Three large connections on each robot arm are held by a split clamp. Each needs a cover that hides the clamp's gaps and screws, keeps dust and splashes out (IP54) and can be taken off by hand for service. That makes 3,000 a year.

The clamp is a ring, 146 mm across and 12 mm wide, with two slits of 2.5 mm. It lies in the middle of a groove 14 mm wide, between parts that are 149 to 150 mm across. The cover may stand up to 3 mm proud of them. It has to go on over those parts after the connection is closed, and it waits on one of them in the meantime. At the lowest connection that is the robot's base, which widens from 150 mm at the groove to 159 mm at 15 mm below it.

On two of the three connections, one side of the groove is a PTFE ring that turns against the cover at up to 20 rpm. There the groove is 14.2 mm wide. Hands and clothes brush past, sometimes with grease on them.

It must pass over 150 mm and then hold itself on 146 mm, so it is an endless ring of rubber. NBR stands the grease. A ring this simple is compression moulded.

The bore is moulded at 142.8 mm. On the clamp it is stretched by 2.2%, enough to grip without screws or glue. To go on, it stretches by 5%, and while it waits on the base by up to 11%, which hands can manage.

It is moulded 15 mm wide, and the stretch on the clamp narrows it to 14.8 mm. Each edge is pressed back by about 0.4 mm in the 14 mm groove, and by 0.3 mm in the 14.2 mm ones, and that closes the joint against dust on both sides. The PTFE lets the turning side slide along the rubber.

The moulded outside is 150 mm, so the section is 3.6 mm thick. Fitted, it stands about 2 mm proud. The outer edges are bevelled, so that nothing catches on them.

CAD program (build123d, mm):

```python
"""Large flat ring."""

from dataclasses import dataclass
from build123d import *

CLAMP_BAND = 14
RING_THICKNESS = 2
RING_SQUEEZE = 0.5


@dataclass(frozen=True)
class Port:
    """A clamped connection."""
    r: float
    pilot_r: float
    dowel_r: float
    dowel: int  # twice as long as it is thick

    dowel_depth = property(lambda port: port.dowel + 0.5)


LARGE_PORT = Port(75, 43, 51, 5)


def section(points, plane):
    """A third number rounds that corner."""
    with BuildSketch(plane) as sketch:
        Polygon(*[point[:2] for point in points], align=None)
        for x, y, radius in (point for point in points if len(point) == 3):
            fillet(sketch.vertices().sort_by_distance((x, y, 0))[0], radius)
    return sketch.sketch


def turned(points, mode=Mode.ADD, at=Location()):
    """Revolves a section of (r, z) points about the z of a place."""
    revolve(section(points, Plane(at * Plane.XZ.location)), at.z_axis, mode=mode)


def flat_ring_profile(r, width):
    """Bore and width are as moulded: fitted, it is stretched 2% and its edges are pressed back."""
    inner = round(0.978 * (r - RING_THICKNESS), 1)
    low, high = -RING_SQUEEZE, width + RING_SQUEEZE
    return [(inner, low), (r - 0.6, low), (r, 0.6), (r, width - 0.6), (r - 0.6, high), (inner, high)]


r = LARGE_PORT.r
width = CLAMP_BAND
points = flat_ring_profile(r, width)

with BuildPart() as part:
    turned(points)

result = part.part
```
